- Fixed half of a knife switch's hinge; 630 A passes through its faces. 15,000 a year.
- Datum: the terminal plate's front face at its inner end. x runs out from the face, y along the plate, away from the other contact.
- Plate: 4 mm thick, slot 45 × 4 mm centred at y = 30, shoulders possible from y = 5 to 55. Behind it is a recess 50 × 9 × 2 mm.
- An M6 hinge bolt passes at (44.5, 32.5). Blade rings, 20 mm across, press on both sides there with 650 N, their faces 4 mm apart.
- A collar, 6.5 mm in diameter, travels with the blades 20 mm from the hinge. Closed it is at (43.1, 12.5). After 75 degrees, at (63.4, 26.0), this part must stop it.
- Stop load: 1,290 N, or 3,860 N if this pole lands alone.
- Beyond the hinge, stay within 26 mm of its axis: a drive arm swings past.

The part is both conductor and stop, so it is hard copper ETP, blanked from 4 mm strip and tinned. Its 45 × 4 mm tenon gives 180 mm² and is riveted behind the plate, with a shoulder at each end.

Near the plate the tongue keeps its full height. From x = 38.5 its upper edge drops to 16 mm from the hinge. The collar's inner side sweeps at 16.75 mm, so it passes with about 0.6 mm to spare at the tightest point.

The edge then falls into a cradle with the collar's own 3.25 mm radius, between 50 degree flanks. A flat stop would meet the collar on a line. The cradle offers about 5.0 × 4 = 20 mm², so the stress is 65 MPa when shared and 193 MPa alone, which may leave a mark. The hinge hole is 6.2 mm, and a large radius at the lower front keeps the arm's path free.

The model, in FreeCAD:

```python
"""Hinge tongue."""

from math import cos, radians, sin, tan
import FreeCAD as App
import Part
from FreeCAD import Vector

CORNER = 2
PLATE_T = 4
TONGUE_T, ROOT_FROM, ROOT_TO, KNEE = 4, 5, 55, 17
TENON_L, TENON_AT = 45, (ROOT_FROM + ROOT_TO) / 2  # a push fit in the plate, with a shoulder at each end
RIVET_OVER = 1
RIVET_H = 1.2
PIVOT_OUT, PIVOT_AT, PIVOT_HOLE = 44.5, 32.5, 6.2
EYE_FRONT, EYE_DOWN, EYE_CORNER = 23, 12.5, 15
EYE_BACK, EYE_UP, EYE_R = 6, 16, 12  # the hinge tongue keeps its full height up to the stop pin's path
LEAN, THROW = 4, 75  # degrees; closed, the blades lean toward the plate
STOP_PIN_AT = 20  # stop pin, loose in both blades
COLLAR_D = 6.5
SEAT_SLOPE, LIP_R = 50, 0.8  # open stop: the collar lands in a cradle of its own radius in the hinge tongue


def mirrored(*half):
    return [*half, *[(-x, y) for x, y in reversed(half)]]


def root(depth):
    """A tongue's outline from its knee round the tenon; each corner carries its radius."""
    tenon = [(x, TENON_AT + y, 0) for y, x in mirrored((TENON_L / 2, 0), (TENON_L / 2, -depth))]
    return [(KNEE, ROOT_TO, CORNER), (0, ROOT_TO, 0), *tenon, (0, ROOT_FROM, 0)]


EYE_TOP, EYE_END, SEAT_RISE = PIVOT_AT - EYE_UP, PIVOT_OUT + EYE_FRONT, tan(radians(SEAT_SLOPE))
SEAT_X = PIVOT_OUT + STOP_PIN_AT * sin(radians(THROW - LEAN))
SEAT_Y = PIVOT_AT - STOP_PIN_AT * cos(radians(THROW - LEAN)) + COLLAR_D / 2 / cos(radians(SEAT_SLOPE))
EYE = [(PIVOT_OUT - EYE_BACK, ROOT_FROM, CORNER), (PIVOT_OUT - EYE_BACK, EYE_TOP, COLLAR_D / 2),
       (SEAT_X - (SEAT_Y - EYE_TOP) / SEAT_RISE, EYE_TOP, EYE_R), (SEAT_X, SEAT_Y, COLLAR_D / 2),
       (EYE_END, SEAT_Y - (EYE_END - SEAT_X) * SEAT_RISE, LIP_R), (EYE_END, PIVOT_AT + EYE_DOWN, EYE_CORNER)]


def rounded(outline, z):
    """A closed wire at height z through the outline's corners, each rounded to its radius."""
    points = [Vector(x, y, z) for x, y, _ in outline]
    corners = []
    for i, (_, _, radius) in enumerate(outline):
        point = points[i]
        if not radius:
            corners.append([point])
            continue
        back = (points[i - 1] - point).normalize()
        ahead = (points[(i + 1) % len(points)] - point).normalize()
        half = back.getAngle(ahead) / 2
        middle = point + (back + ahead).normalize() * (radius / sin(half) - radius)
        corners.append([point + back * (radius / tan(half)), middle, point + ahead * (radius / tan(half))])
    edges = []
    for i, corner in enumerate(corners):
        edges.append(Part.LineSegment(corners[i - 1][-1], corner[0]).toShape())
        if len(corner) == 3:
            edges.append(Part.Arc(*corner).toShape())
    return Part.Wire(edges)


def tongue(front):
    """As riveted into its plate."""
    outline = root(PLATE_T) + front
    body = Part.Face(rounded(outline, -TONGUE_T / 2)).extrude(Vector(0, 0, TONGUE_T))
    length, width = TENON_L + 2 * RIVET_OVER, TONGUE_T + 2 * RIVET_OVER
    head_x = -PLATE_T - RIVET_H
    rivet = Part.makeBox(RIVET_H, length, width, Vector(head_x, TENON_AT - length / 2, -width / 2))
    rim = [e for e in rivet.Edges if abs(e.CenterOfMass.x - head_x) < 1e-4]
    rivet = rivet.makeFillet(RIVET_OVER, rim)
    return body.fuse(rivet).removeSplitter()


hole = Part.makeCylinder(PIVOT_HOLE / 2, TONGUE_T + 2, Vector(PIVOT_OUT, PIVOT_AT, -TONGUE_T / 2 - 1))

result = tongue(EYE).cut(hole)
Part.show(result)
```
